The last gear of a toy's drive turns a plugged-in cross axle, 4.75 mm over its arms and 1.8 thick, at 118 rpm and up to 0.1 N m. Along its axis from the unit's middle plane, it has an inner bearing about 4.2 wide that ends at 6.4, an outer one of 7.15 from 15.0 to 20, and the axle's end at 10.4. An acetal pinion of 10 teeth, module 0.5, shift +0.4, drives it 4.8 : 1 from 14.5 mm away, between 8.6 and 12.4; that pinion's pin stands in a boss 4.6 across that ends at 8.4, and a wheel of radius 10.3 begins beside it at 12.4. Owners pull the axle out and push it back in many times; 200,000 a year.

A child will plug and unplug the axle for years, so the socket must be tough: I mould the whole gear in nylon, which also runs well against the acetal pinion. Nylon swells in room air, so the socket is moulded 4.67 across its arms to end near 4.71 and grip the 4.75 axle. It is 9.5 deep, grips at its floor and flares slightly toward the mouth.

The gear has 48 teeth. In room air their tips reach a radius of 12.3, which would touch the pin's boss, so the teeth start at 8.9, 0.5 beyond its end. They stop at 11.7, clear of the neighbouring wheel.

The teeth swell as the socket does. If they were moulded at full size, the 0.86 % that opens the socket from 4.67 to 4.71 would also take the tips from 12.3 to 12.4, and the bottom of the pinion's teeth lies at 14.5 - 2.1 = 12.4: the clearance of 0.1 would be gone, and with the play in the bearings the tips would rub. So the whole tooth form is moulded 0.85 % smaller, with its tips at 12.2, and swells to the size that meshes.

Bearings on both sides keep the axle's side load off the mesh: a 4.0 stub inside and a 7.0 journal outside, which still leaves about 1.1 mm of wall round the socket's mouth. The wheel's web is thinned to 1.2, and the stub is hollow.

The model, in FreeCAD:

```python
"""Output gear."""

import math
import FreeCAD as App
import Part
from FreeCAD import Vector

SKIN = 1.2  # floor between the axle socket and the stub's hollow
LAND = 3.0  # of a deep hole, that has no draft
LEAD_IN = 0.3
AXLE_D = 4.75
CROSS_D = AXLE_D - 0.04  # an axle hole grips the tips of the four arms
CROSS_ARM = 1.82
CASE_W = 40.0
MODULE = 0.5
OUTPUT_TEETH = 48
PINION_SHIFT = 0.4
BACKLASH = 0.07  # off each gear's teeth
OUTPUT_X = (2.0, 6.6, 8.9, 11.7, 14.8)  # stub, hub, teeth, shoulder, journal; the teeth start beyond the end of the boss that holds the pinion's pin
OUTPUT_JOURNAL = 7.0
OUTPUT_STUB = 4.0
OUTPUT_FLOOR = 10.4  # of the axle socket
OUTPUT_GRIP = 4.67  # across that socket, as moulded: in room air the nylon swells to about CROSS_D
OUTPUT_SWELL = CROSS_D / OUTPUT_GRIP  # the teeth are moulded smaller by this, and swell to the size that meshes
Z = Vector(0, 0, 1)


def turned(profile):
    """Revolves (radius, height) points about the z axis."""
    points = [Vector(r, 0, z) for r, z in profile]
    section = Part.Face(Part.makePolygon(points + points[:1]))
    return section.revolve(Vector(0, 0, 0), Z, 360)


def cross_section(z, d, arm):
    r, a = d / 2, arm / 2
    reach = math.sqrt(r**2 - a**2)
    edges = []
    for x, y in ((1, 0), (0, 1), (-1, 0), (0, -1)):
        def point(along, aside):
            return Vector(along * x - aside * y, along * y + aside * x, z)

        edges += [
            Part.Arc(point(reach, -a), point(r, 0), point(reach, a)).toShape(),
            Part.makeLine(point(reach, a), point(a, a)),
            Part.makeLine(point(a, a), point(a, reach)),
        ]
    return Part.Wire(edges)


def cross(floor, mouth, d=CROSS_D, flare=0.12):
    """A deep, blind axle hole. It grips at its floor, and flares toward its mouth."""
    grip = cross_section(floor, d, CROSS_ARM)
    inner = cross_section(floor + LAND, d, CROSS_ARM)
    outer = cross_section(mouth, d + 2 * flare, CROSS_ARM + 2 * flare)
    straight = Part.Face(grip).extrude(Z * LAND)
    return straight.fuse(Part.makeLoft([inner, outer], True, True))


def spur(teeth, module, shift=0.0, backlash=BACKLASH, z=0.0):
    """Involute teeth of 20 degrees; one points along +x."""
    pressure, pitch_r = math.radians(20), module * teeth / 2
    base, tip, root = pitch_r * math.cos(pressure), pitch_r + module * ((1.0 if shift < 0 else 0.9) + shift), pitch_r - module * (1.2 - shift)
    involute = lambda r: math.tan(a := math.acos(min(base / r, 1))) - a
    half = lambda r: (module * (math.pi / 2 + 2 * shift * math.tan(pressure)) - backlash) / (2 * pitch_r) + involute(pitch_r) - involute(r)
    polar = lambda r, a: Vector(r * math.cos(a), r * math.sin(a), z)
    foot, step = max(base, root), 2 * math.pi / teeth
    flank = (foot, (2 * foot + tip) / 3, tip)
    edges = []
    for middle in [k * step for k in range(teeth)]:
        rise = [polar(r, middle - half(r)) for r in flank]
        fall = [polar(r, middle + half(r)) for r in reversed(flank)]
        start, end = polar(root, middle - half(foot)), polar(root, middle + half(foot))
        if root < foot:
            edges.append(Part.makeLine(start, rise[0]))
        edges.append(Part.Arc(*rise).toShape())
        edges.append(Part.makeLine(rise[-1], fall[0]))
        edges.append(Part.Arc(*fall).toShape())
        if root < foot:
            edges.append(Part.makeLine(fall[-1], end))
        edges.append(Part.makeLine(end, polar(root, middle + step - half(foot))))
    return Part.Face(Part.Wire(edges))


def make_output_gear():
    """z is measured from the middle of the case."""
    stub, hub, teeth, shoulder, journal = OUTPUT_X
    end = CASE_W / 2 - 0.1
    piece = spur(OUTPUT_TEETH, MODULE / OUTPUT_SWELL, -PINION_SHIFT, z=teeth).extrude(Z * (shoulder - teeth))
    piece = piece.cut(Part.makeCylinder(MODULE * OUTPUT_TEETH / 2 - 2.4, 1.6, Vector(0, 0, shoulder - 1.6)))
    piece = piece.fuse(turned([
        (0, stub), (OUTPUT_STUB / 2 - LEAD_IN, stub), (OUTPUT_STUB / 2, stub + LEAD_IN), (OUTPUT_STUB / 2, hub), (3.4, hub), (3.4, teeth), (4.0, teeth), (3.93, journal),
        (OUTPUT_JOURNAL / 2, journal), (OUTPUT_JOURNAL / 2, end - LEAD_IN), (OUTPUT_JOURNAL / 2 - LEAD_IN, end), (0, end),
    ])).removeSplitter()
    piece = piece.cut(Part.makeCylinder(0.8, OUTPUT_FLOOR - SKIN - stub, Vector(0, 0, stub)))
    return piece.cut(cross(OUTPUT_FLOOR, end, d=OUTPUT_GRIP, flare=0.07))


result = make_output_gear()
Part.show(result)
```
